This carries a robot wrist's reducers. Datum: wrist centre, x toward the tool, y along the tilt axis.

- Cup, −y: seal 90 x 5 from y = −42.5; bearing 88.9 x 6.35, shoulder at −30.3. Shaft cartridge: spigot 28, foot 65, face at −24, eight M3 on circle 48.5, 30° and 60° past each quarter.
- Drive side: tilt reducer, spigot 70, flange 86, face at y = 19. Twelve M3 on circle 79 at ±24° to ±144° from +x, 24° apart; 3 mm pin at 162° toward −z.
- Nose: turn reducer, spigot 62, flange 79.5, face at x = 67. Eight M3 on circle 74, every 45° from +y; 3 mm pin at 247.5° toward +z; four M2.5 screw heads at 22.5°, 90° apart. Gear carrier: spigot 28, flange 44, face at 49, four M3 on circle 36 at 45°.
- Brackets: M4 at x = 52, y = ±10, z = ±39.5.
- Loads: tilt 21 N m, turn 11 N m.
- Greased after closing; IP67.
- 3,000 a year.

The body needs a large gear room behind small bores, at low weight. Milling from solid would start with a 2.7 kg block and still leave undercuts. I cast it in A356 in a gravity die, with three sand cores that meet in the middle.

Walls are mostly 3 mm. The bored seats are cast with about 1 mm of stock, and each end of the T is then faced, bored and drilled in one set-up, which keeps its seats true to each other. Bosses inside give the M3 threads 6.8 mm of depth at the cup and carrier.

Past y = 19 the neck is cut flat out to x = 46, which clears the 86 mm tilt flange by 3 mm. A 26 mm wide rib ties the nose to the cup's lip. Round the 88.9 mm bearing the wall is only 2.05 mm, with 1.3 mm at an O-ring groove and 1.5 mm at the inner end of the seal.

An M5 port at the back takes the grease.

The model, in CadQuery:

```python
"""Housing."""

import math
import cadquery as cq

LEAD = 0.3  # lead-in chamfer
PITCH = {2.5: 0.45, 3: 0.5, 4: 0.7, 5: 0.8, 6: 1}  # ISO metric coarse
GLAND_DEPTH = 0.75
GLAND_WIDTH = 1.4
DOWEL_TIGHT = 2.98
WALL, STOCK = 3, 1
BLEND = 0.9
LIP_R, LIP_FACE, LIP_BACK = 49.5, -42.5, -39
BARREL_R, CUP_BACK = 46.5, -14.4
WAIST_R = 38.5
DRUM_R, DRUM_BACK, DRUM_FACE = 47.25, 8.5, 19
NECK_R, NECK_FLAT_END = 33.75, 46
NOSE_R, NOSE_BACK, NOSE_FACE = 42, 52.2, 69
FACE_DRAFT = 0.7  # a cast shoulder rises toward its root
RIB_HALF, RIB_BLEND = 13, 0.7
PAD_Z, PAD_BACK, PAD_FRONT, PAD_HALF = 39.5, 48, 57.3, 13
PAD_HOLE_X, PAD_HOLE_Y = 52, 10
MARK_FROM, MARK_WIDTH, MARK_DEPTH = 14, 2, 0.8  # calibration mark under the drive drum
CUP_BORES = [(45, -37.5), (88.9 / 2, -30.3), (42.5, -27.5)]
CUP_FLOOR = CUP_BORES[-1][1]
CUP_RING_Y = -31
CARTRIDGE_SEAT, CARRIER_SEAT = 24, 49
BEVEL_PILOT_R, CARTRIDGE_PILOT_FROM, CARRIER_PILOT_FROM, CARRIER_BORE_END = 14, 18, 43, 33
DRUM_PILOT_R, NOSE_PILOT_R = 35, 31
NOSE_BORE_R, NOSE_SEAT = 40.25, 67
PORT_Y, PORT_FACE, PORT_BOSS_R = -3, 41, 5.5  # the grease port at the back of the waist
CORE_PRINT, CORE_JOINT = 16, 8
TILT_BOLT_R, TILT_BOLT_STEP = 39.5, 24
TURN_BOLT_R = 37
BODY_FOOT_R = 32.5
CARRIER_FLANGE_R = 22


class Holes:
    def __init__(self, r, angles, z, d, depth, kind):
        self.r, self.angles, self.z = r, angles, z
        self.d, self.depth, self.kind = d, depth, kind


def steps(first, step, count):
    return [first + step * k for k in range(count)]


TILT_DOWEL = Holes(TILT_BOLT_R, [162], DRUM_FACE, DOWEL_TIGHT, 5, "reamed")
DRUM_THREADS = Holes(TILT_BOLT_R, [side * a for side in (1, -1) for a in steps(TILT_BOLT_STEP, TILT_BOLT_STEP, 6)], DRUM_FACE, 3, 6.8, "tapped")
NOSE_THREADS = Holes(TURN_BOLT_R, steps(0, 45, 8), NOSE_SEAT, 3, 8.3, "tapped")
TIE_POCKETS = Holes(TURN_BOLT_R, steps(22.5, 90, 4), NOSE_SEAT, 5, 2.8, "flat")
TURN_DOWEL = Holes(TURN_BOLT_R, [247.5], NOSE_SEAT, DOWEL_TIGHT, 6.2, "reamed")
CUP_THREADS = Holes(24.25, [a + b for a in steps(0, 90, 4) for b in (30, 60)], CARTRIDGE_SEAT, 3, 6.8, "tapped")
CARRIER_THREADS = Holes(18, steps(45, 90, 4), CARRIER_SEAT, 3, 6.8, "tapped")
PAD_THREADS = Holes(PAD_HOLE_Y, [90, 270], PAD_Z, 4, 7.5, "tapped")
PORT_THREAD = Holes(0, [0], PORT_FACE, 5, PORT_FACE - WAIST_R + WALL + 0.2, "tapped through")
DRIVE = cq.Location(cq.Plane((0, 0, 0), (1, 0, 0), (0, 1, 0)))
CUP = cq.Location(cq.Plane((0, 0, 0), (1, 0, 0), (0, -1, 0)))
NOSE = cq.Location(cq.Plane((0, 0, 0), (0, 1, 0), (1, 0, 0)))
PADS = [cq.Location((PAD_HOLE_X, 0, 0)), cq.Location((PAD_HOLE_X, 0, 0), (1, 0, 0), 180)]
PORT = cq.Location(cq.Plane((0, PORT_Y, 0), (0, 1, 0), (-1, 0, 0)))


def spin(angle):
    return cq.Location((0, 0, 0), (0, 0, 1), angle)


def polar(r, angle):
    return r * math.cos(math.radians(angle)), r * math.sin(math.radians(angle))


def spots(group, z=None):
    return [cq.Location((*polar(group.r, a), group.z if z is None else z)) for a in group.angles]


def turned(profile, frame=cq.Location(), angle=360):
    """A round piece from half a section of (r, z) or (r, z, corner radius), about the frame's z."""
    sketch = cq.Sketch().polygon([p[:2] for p in [*profile, profile[0]]])
    for r, z, *radius in profile:
        if radius:
            sketch = sketch.reset().vertices(cq.selectors.NearestToPointSelector((r, z, 0))).fillet(radius[0])
    piece = cq.Workplane("XZ").placeSketch(sketch.reset()).revolve(angle, (0, 0, 0), (0, 1, 0))
    return cq.Workplane(obj=piece.val().moved(frame))


def tube(inside, outside, start, end):
    return [(inside, start), (outside, start), (outside, end), (inside, end)]


def drill_size(group):
    if group.kind.startswith("tapped"):
        return round(group.d - PITCH[group.d], 2)
    return round(group.d - 0.2, 1) if group.kind == "reamed" else group.d


def drill_depth(group):
    """How deep the drill's full diameter goes in a blind hole."""
    return group.depth + (1.6 * PITCH[group.d] if group.kind == "tapped" else 0.6)


def drill_point(d):
    return d / 2 / math.tan(math.radians(70))


def holes(frame, *groups):
    """What drills, taps and reamers take out."""
    tools = []
    for group in groups:
        r, core = group.d / 2, drill_size(group) / 2
        profile = [(0, 0), (r, 0), (r, -group.depth), (0, -group.depth)]
        if group.kind in ("tapped", "reamed"):
            floor = -drill_depth(group)
            mouth = [(r + LEAD, 0), (r, -LEAD)] if group.kind == "reamed" else [(r, 0)]
            profile = [(0, 0), *mouth, (r, -group.depth), (core, -group.depth), (core, floor), (0, floor - drill_point(2 * core))]
        tool = turned(profile).val()
        tools += [tool.moved(frame * spot) for spot in spots(group)]
    return cq.Compound.makeCompound(tools)


def cup_bore():
    """The cup's stepped bore, with a lead to each seat and a square shoulder for the bearing, and the cartridge's seat."""
    (seal_r, seal_end), (bearing_r, bearing_end), (floor_r, floor) = [(r, -y) for r, y in CUP_BORES]
    ring, groove_r = -CUP_RING_Y, bearing_r + GLAND_DEPTH
    return [(0, -LIP_FACE), (seal_r + 0.8, -LIP_FACE), (seal_r, -LIP_FACE - 0.8), (seal_r, seal_end), (bearing_r, seal_end - seal_r + bearing_r),
            (bearing_r, ring + GLAND_WIDTH), (groove_r, ring + GLAND_WIDTH), (groove_r, ring), (bearing_r, ring),
            (bearing_r, bearing_end), (floor_r, bearing_end), (floor_r, floor), (BODY_FOOT_R + 0.1, floor),
            (BODY_FOOT_R + 0.1, CARTRIDGE_SEAT), (BEVEL_PILOT_R + 0.6, CARTRIDGE_SEAT), (BEVEL_PILOT_R, CARTRIDGE_SEAT - 0.6),
            (BEVEL_PILOT_R, CARTRIDGE_PILOT_FROM - 2), (0, CARTRIDGE_PILOT_FROM - 2)]


def drum_bore():
    return [(0, DRUM_FACE), (DRUM_PILOT_R + 0.4, DRUM_FACE), (DRUM_PILOT_R, DRUM_FACE - 0.4), (DRUM_PILOT_R, DRUM_FACE - 4.8), (0, DRUM_FACE - 4.8)]


def nose_bore():
    pad_r = CARRIER_FLANGE_R + 1
    return [(0, NOSE_FACE), (NOSE_BORE_R + LEAD, NOSE_FACE), (NOSE_BORE_R, NOSE_FACE - LEAD), (NOSE_BORE_R, NOSE_SEAT), (NOSE_PILOT_R + 0.4, NOSE_SEAT),
            (NOSE_PILOT_R, NOSE_SEAT - 0.4), (NOSE_PILOT_R, NOSE_SEAT - 6), (pad_r, NOSE_SEAT - 6), (pad_r, CARRIER_SEAT), (BEVEL_PILOT_R + 0.5, CARRIER_SEAT),
            (BEVEL_PILOT_R, CARRIER_SEAT - 0.5), (BEVEL_PILOT_R, CARRIER_BORE_END), (0, CARRIER_BORE_END)]


def housing_skin():
    """The casting's outside, with stock on its three ends. It parts at z = 0."""
    cross_bar = turned([(0, LIP_FACE - 4), (LIP_R, LIP_FACE - 4), (LIP_R, LIP_BACK, 0.6), (BARREL_R, LIP_BACK + 0.5, 1), (BARREL_R, CUP_BACK, 0.8),
                        (WAIST_R, CUP_BACK + FACE_DRAFT, 1), (WAIST_R, DRUM_BACK - FACE_DRAFT, 1), (DRUM_R, DRUM_BACK, 0.8), (DRUM_R, NECK_R + 3), (0, NECK_R + 3)],
                       DRIVE * spin(180))
    nose = turned([(0, 0), (NECK_R, 0), (NECK_R, NOSE_BACK - FACE_DRAFT, 1), (NOSE_R, NOSE_BACK, 0.6), (NOSE_R, NOSE_FACE + 4), (0, NOSE_FACE + 4)], NOSE)
    skin = cross_bar.union(nose)
    skin = skin.edges().filter(lambda e: e.geomType() not in ("CIRCLE", "LINE")).fillet(BLEND)

    # The nose drum runs on into the cup's lip as a rib, blended into the valley between them
    rib = cq.Workplane(origin=(BARREL_R - 4, -NOSE_R - 0.3, 0)).box(
        NOSE_BACK - BARREL_R + 6, NOSE_R - NECK_R + 4.3, 2 * RIB_HALF, centered=(False, False, True))
    bounds = rib.val().BoundingBox()

    def in_valley(edge):
        middle = edge.positionAt(0.5)
        return (all(abs(abs(edge.positionAt(t).z) - RIB_HALF) < 1e-4 for t in (0, 0.5, 1))
                and bounds.ymin + 0.1 < middle.y < 0 and bounds.xmin < middle.x < bounds.xmax - 0.1)

    skin = skin.union(rib).edges().filter(in_valley).fillet(RIB_BLEND)
    skin = skin.cut(turned(tube(NOSE_R, NOSE_R + 4, BARREL_R - 5, NOSE_BACK + 3), NOSE).cut(cross_bar))
    # The neck stays round beside the tilt reducer
    skin = skin.cut(turned(tube(NECK_R, DRUM_R, DRUM_PILOT_R, NOSE_BACK - 3), NOSE * spin(-40), 80))
    # The boss of the grease port
    skin = skin.union(turned([(0, WAIST_R - 2), (PORT_BOSS_R + 0.5, WAIST_R - 2), (PORT_BOSS_R, PORT_FACE + STOCK, 0.6), (0, PORT_FACE + STOCK + 0.3)], PORT))
    # A pad on top and one below
    foot = cq.Sketch().rect(8, 2 * PAD_HALF + 1.6).vertices().fillet(1.9).reset()
    pad = cq.Workplane("XY", origin=(PAD_BACK + 3.6, 0, NECK_R - 4)).placeSketch(foot).extrude(PAD_Z + STOCK - NECK_R + 4, taper=2)
    skin = skin.union(pad).union(pad.mirror("XY"))
    # Stock on the ends, which fall away from the parting
    bar_zone = (
        cq.Workplane("YZ")
        .polyline([(LIP_FACE - 0.8, -51), (DRUM_FACE + 0.8, -51), (DRUM_FACE + 2.2, 0), (DRUM_FACE + 0.8, 51), (LIP_FACE - 0.8, 51), (LIP_FACE - 2.2, 0)])
        .close()
        .extrude(55, both=True)
    )
    nose_zone = (
        cq.Workplane("XZ")
        .polyline([(NECK_FLAT_END - 0.8, -45), (NOSE_FACE + 0.8, -45), (NOSE_FACE + 2, 0), (NOSE_FACE + 0.8, 45), (NECK_FLAT_END - 0.8, 45), (NECK_FLAT_END - 2, 0)])
        .close()
        .extrude(43, both=True)
    )
    return skin.intersect(bar_zone.union(nose_zone))


CORED_PILOT_R = BEVEL_PILOT_R - STOCK


def gear_core():
    """Its box parts at z = 0, and has a slide toward the cup and one toward the nose, which draw the bosses."""
    seat_back, bulkhead = -CARTRIDGE_SEAT + WALL, CARRIER_SEAT - WALL
    cross_bar = [(0, seat_back + 0.8), (WAIST_R - WALL, seat_back, 1), (WAIST_R - WALL + 1, CUP_FLOOR + WALL + 0.3, 1), (BARREL_R - WALL, CUP_FLOOR + WALL + 0.5, 2), (BARREL_R - WALL, CUP_BACK - WALL, 2),
                 (WAIST_R - WALL, CUP_BACK - WALL + FACE_DRAFT, 2), (WAIST_R - WALL, DRUM_FACE - 4.5), (DRUM_PILOT_R - STOCK, DRUM_FACE - 3), (DRUM_PILOT_R - STOCK, DRUM_FACE + CORE_PRINT), (0, DRUM_FACE + CORE_PRINT)]
    neck = [(0, 0), (NECK_R - WALL, 0), (NECK_R - WALL, bulkhead - 0.5, 2), (BEVEL_PILOT_R + WALL + 1, bulkhead, 1), (BEVEL_PILOT_R + WALL, CARRIER_PILOT_FROM, 1), (0, CARRIER_PILOT_FROM + 0.5)]
    pilot_boss = [(0, -CARTRIDGE_SEAT), (BEVEL_PILOT_R + WALL + 2, -CARTRIDGE_SEAT), (BEVEL_PILOT_R + WALL, -CARTRIDGE_PILOT_FROM, 1), (0, 0.5 - CARTRIDGE_PILOT_FROM)]
    between = (
        cq.Workplane("YZ")
        .polyline([(seat_back + 1.5, -40), (DRUM_BACK - 1.5, -40), (DRUM_BACK, 0), (DRUM_BACK - 1.5, 40), (seat_back + 1.5, 40), (seat_back + 0.7, 0)])
        .close()
        .extrude(CARRIER_SEAT)
    )
    core = (
        turned(neck, NOSE)
        .intersect(between)
        .union(turned(cross_bar, DRIVE * spin(180)))
        .union(turned(tube(0, CORED_PILOT_R, 0, CARRIER_PILOT_FROM + 1), NOSE * spin(90)))
    )
    # The boss that carries the cartridge's pilot and its O-ring all round
    core = core.cut(turned(pilot_boss, DRIVE * spin(180)))
    # Bosses for the screws of cartridge and carrier
    for frame, group in ((CUP, CUP_THREADS), (NOSE, CARRIER_THREADS)):
        end = group.z - drill_depth(group) - 2
        boss = turned([(0, end), (3.3, end, 1.5), (3.7, group.z - 1), (0, group.z - 1)]).val()
        core = core.cut(cq.Compound.makeCompound([boss.moved(frame * spot) for spot in spots(group, 0)]))
    return core


def cup_core():
    """A body of revolution, from a box of two halves."""
    (seal_r, seal_end), (bearing_r, bearing_end), (floor_r, floor) = [(r - STOCK, y - STOCK) for r, y in CUP_BORES]
    seat, foot_r, joint = -CARTRIDGE_SEAT - STOCK, BODY_FOOT_R - STOCK, 1 - CARTRIDGE_PILOT_FROM
    return turned([(0, LIP_FACE - CORE_PRINT), (seal_r, LIP_FACE - CORE_PRINT), (seal_r, seal_end - 2), (bearing_r, seal_end - 1), (bearing_r, bearing_end - 1.5), (floor_r, bearing_end),
                   (floor_r - 1.5, floor - 0.3), (foot_r, floor), (foot_r - 1, seat - 0.6), (CORED_PILOT_R, seat), (CORED_PILOT_R, joint), (CORED_PILOT_R - 1, joint + CORE_JOINT), (0, joint + CORE_JOINT)],
                  DRIVE * spin(180))


def nose_core():
    """Its box parts across its axis, at the bays."""
    seat, joint, under_pad, under_threads = CARRIER_SEAT + STOCK, CARRIER_PILOT_FROM + 1, PAD_Z - 10.5, TURN_BOLT_R - 3.5
    core = turned([(0, joint - CORE_JOINT), (CORED_PILOT_R - 5, joint - CORE_JOINT), (CORED_PILOT_R - 4, joint), (CORED_PILOT_R, joint), (CORED_PILOT_R, seat + 0.1), (under_pad, seat + 0.2, 1.5),
                   (under_pad, NOSE_BACK + WALL, 1.5), (under_threads, NOSE_BACK + WALL + 0.4, 2), (under_threads, NOSE_SEAT - 4.5), (NOSE_PILOT_R - STOCK, NOSE_SEAT - 3),
                   (NOSE_PILOT_R - STOCK, NOSE_FACE + CORE_PRINT), (0, NOSE_FACE + CORE_PRINT)], NOSE * spin(90))
    # Bays thin the nose drum between its screws, on the two sides that have no pad
    bay = [(under_pad, NOSE_BACK + WALL + 0.6), (NOSE_R - WALL, NOSE_BACK + WALL + 0.9, 1.5), (NOSE_R - WALL, NOSE_SEAT - 5.2, 1.5), (under_pad, NOSE_SEAT - 4.7)]
    for start in (-45, 135):
        core = core.union(turned(bay, NOSE * spin(start), 90))
    bosses = (
        cq.Workplane("YZ", origin=(NOSE_BACK, 0, 0))
        .polarArray(TURN_BOLT_R + 2, 0, 360, len(NOSE_THREADS.angles))
        .slot2D(4 + 7.4, 7.4)
        .extrude(NOSE_SEAT - NOSE_BACK)
    )
    return core.cut(bosses)


def housing_room():
    return gear_core().union(cup_core()).union(nose_core())


housing = housing_skin().cut(housing_room())
# The three ends, and the flat that clears the tilt reducer
plan = (
    cq.Workplane("XY")
    .polyline([(-55, LIP_FACE), (NOSE_FACE, LIP_FACE), (NOSE_FACE, 45), (NECK_FLAT_END, 45), (NECK_FLAT_END, DRUM_FACE), (-55, DRUM_FACE)])
    .close()
    .extrude(55, both=True)
)
housing = (
    housing.intersect(plan)
    .cut(turned(cup_bore(), CUP))
    .cut(turned(drum_bore(), DRIVE))
    .cut(turned(nose_bore(), NOSE))
)
pad_faces = cq.Workplane("XY").pushPoints([(PAD_FRONT - 6, 0, side * (PAD_Z + 2)) for side in (1, -1)]).box(12, 40, 4)
mark = cq.Workplane("XY", origin=(0, MARK_FROM + 4, -DRUM_R + MARK_DEPTH)).slot2D(8, MARK_WIDTH, 90).extrude(-2)
housing = (
    housing.cut(pad_faces)
    .cut(mark)
    .cut(holes(DRIVE, DRUM_THREADS, TILT_DOWEL))
    .cut(holes(CUP, CUP_THREADS))
    .cut(holes(NOSE, NOSE_THREADS, TIE_POCKETS, TURN_DOWEL, CARRIER_THREADS))
)
for pad in PADS:
    housing = housing.cut(holes(pad, PAD_THREADS))
spot_face = cq.Workplane("YZ", origin=(-PORT_FACE, PORT_Y, 0)).circle(PORT_BOSS_R + 1).extrude(-2 * STOCK)
housing = housing.cut(spot_face).cut(holes(PORT, PORT_THREAD))

result = housing
```
